- Middle section of a servo motor's casing. It holds the stator, carries its heat outward and joins two end shields 70 mm apart.
- Datum: the motor axis and the front end face.
- Front shield: 84 mm spigot, 6 mm long, with an O-ring. Rear shield: 86 mm spigot, 6 mm long, with an O-ring. Both shields are 96 mm square at the joints.
- Stator: 84.1 mm outside, 18 to 63 mm, fitted from the rear. A 3 × 8 mm pin locks it.
- A 40 × 25 mm label is glued on top, centred 34 mm behind the front face. It covers the pin's hole.
- Four M5 tie bolts pass from shield to shield, 43 mm from one centre line and 20.5 mm from the other, repeated every 90°.
- Four M6 × 25 screws at ±36 mm by ±36 mm hold the motor to its gearbox. They go in from behind; their 10 mm heads reach 3 mm past the front face.
- The stator's reaction is 8 Nm at peak.
- Sprayed with water, 0 to 40 °C.
- 4,000 a year.

One cross-section serves the whole length, so the body is sawn from a 6063-T6 extrusion. The alloy conducts heat well, and the die forms the tie-bolt holes, which saves long drilling.

The section is a 96 mm square with hollow corners, which leave the M6 screws a way in from behind. Over the front 15 mm the hollows are milled 0.8 mm deeper; the screw heads then have 1.3 mm of room instead of 0.5 mm.

The stator is shrunk into an 84 mm bore. Ahead of it, the raw 82 mm bore remains as a stop. The rear register is 86 mm, so the stator passes it without scoring the O-ring's face.

Aluminium grows more than steel. At 80 K above assembly temperature, 84 × 11×10⁻⁶ × 80 = 0.074 mm of the 0.1 mm shrink is gone. A reamed hole for the pin therefore secures the stator: 8 Nm / 42 mm = 190 N. Paint protects the outside.

CAD program (build123d, mm):

```python
"""Motor body."""

from build123d import *

DRAFT = 1
GASKET = 0.45
ADAPTER = 25.5
SHIELD = 17
HALF, SHOULDER, HOLLOW_R, BODY = 48, 29.5, 9, 70
SHIELD_Z = GASKET + ADAPTER
BODY_Z = SHIELD_Z + SHIELD
TIES = [(-20.5, 43), (43, 20.5), (20.5, -43), (-43, -20.5)]
NOTCH, RELIEF, RELIEF_DEPTH = (17.5, 41, 7), 15, 0.8
JOINT_D = 84
REAR_JOINT_D = 86
JOINT = 6
STATOR_Z = 61
STATOR_PIN = (3, 8)  # it locks the stator against turning
LABEL_Z = 77
CLEAR = {3: 3.4, 4: 4.5, 5: 5.5, 6: 6.6, 8: 9}


def turned(profile):
    """A round body about Z from its (radius, z) outline."""
    with BuildPart() as body:
        with BuildSketch(Plane.XZ):
            Polygon(*profile, align=None)
        revolve(axis=Axis.Z)
    return body.part


def outline(*corners):
    """A face from corners (x, y) or (x, y, radius)."""
    with BuildSketch() as shape:
        Polygon(*[c[:2] for c in corners], align=None)
        for x, y, r in (c for c in corners if len(c) == 3):
            fillet(shape.vertices().sort_by_distance((x, y, 0))[0], r)
    return shape.sketch if shape.face().normal_at().Z > 0 else Sketch([-shape.face()])


def around(quarter):
    """Corners of one quadrant, mirrored into all four."""
    return [(x * i, y * j, r) for i, j in ((1, 1), (-1, 1), (-1, -1), (1, -1)) for x, y, r in quarter[::i * j]]


def top_of(height):
    """A plane on top of a motor piece, whose x and y are the piece's x and -z."""
    return Plane((0, height, 0), x_dir=(1, 0, 0), z_dir=(0, 1, 0))


def on_top(places):
    return [(x, -z) for x, z in places]


def drafted(plane, shape, depth, angle=DRAFT, both=False):
    """The shape extruded from the plane, narrowing by its draft; a negative depth goes the other way."""
    with BuildPart() as body:
        extrude(shape, abs(depth), dir=(0, 0, 1))
        if angle:
            draft([f for f in body.faces() if abs(f.normal_at().Z) < 0.5], Plane.XY, angle)
        if both or depth < 0:
            mirror(about=Plane.XY, mode=Mode.ADD if both else Mode.REPLACE)
    return plane.location * body.part


def drill(plane, places, d, depth, tap=None, thread=None):
    """Drills into the plane, down to the drill's point; a thread is drawn plain at its major diameter."""
    steps = [(tap / 2, 0), (tap / 2, -thread), (d / 2, -thread)] if tap else [(d / 2, 0)]
    with Locations(plane), Locations(*places):
        add(turned([(0, 0), *steps, (d / 2, -depth), (0, -depth - 0.3 * d)]), mode=Mode.SUBTRACT)


def motor_section(grow=0):
    """Corners of the square section with its four hollows."""
    h, s = HALF + grow, SHOULDER + grow
    return around([(h, s, 2), (s, s, HOLLOW_R), (s, h, 2)])


def hollow(depth):
    """Corners of one of the section's hollows, sunk by depth."""
    s = SHOULDER - depth
    return [(s, s, HOLLOW_R + depth), (60, s), (60, 60), (s, 60)]


def register(z, way, d=JOINT_D):
    """The bore that takes an end shield's spigot, with a lead-in for its O-ring."""
    return [(d / 2 + 0.4, z), (d / 2, z + way), (d / 2, z + way * (JOINT + 0.5))]


BODY_BORE = 82  # as extruded
BODY_BORES = [*register(BODY, -1, REAR_JOINT_D), (JOINT_D / 2, BODY - JOINT - 0.5), (JOINT_D / 2, STATOR_Z - BODY_Z)], register(0, 1)


def body_section():
    with BuildSketch() as section:
        add(outline(*motor_section()))
        Circle(BODY_BORE / 2, mode=Mode.SUBTRACT)
        with Locations(*TIES):
            Circle(CLEAR[5] / 2, mode=Mode.SUBTRACT)
    return section.sketch


with BuildPart() as body:
    extrude(body_section(), BODY)
    add([turned([(0, bore[0][1]), *bore, (0, bore[-1][1])]) for bore in BODY_BORES], mode=Mode.SUBTRACT)
    drill(top_of(HALF), on_top([(0, LABEL_Z - BODY_Z)]), STATOR_PIN[0], STATOR_PIN[1])  # under the label
    with PolarLocations(0, 4):
        add(drafted(Plane.XY, outline(*hollow(RELIEF_DEPTH)), RELIEF, 0), mode=Mode.SUBTRACT)
        add(drafted(Plane.XY, outline((-NOTCH[0], NOTCH[1], 2.5), (-NOTCH[0], 55), (-35, 55), (-35, NOTCH[1])), NOTCH[2], 0), mode=Mode.SUBTRACT)

result = body.part
```
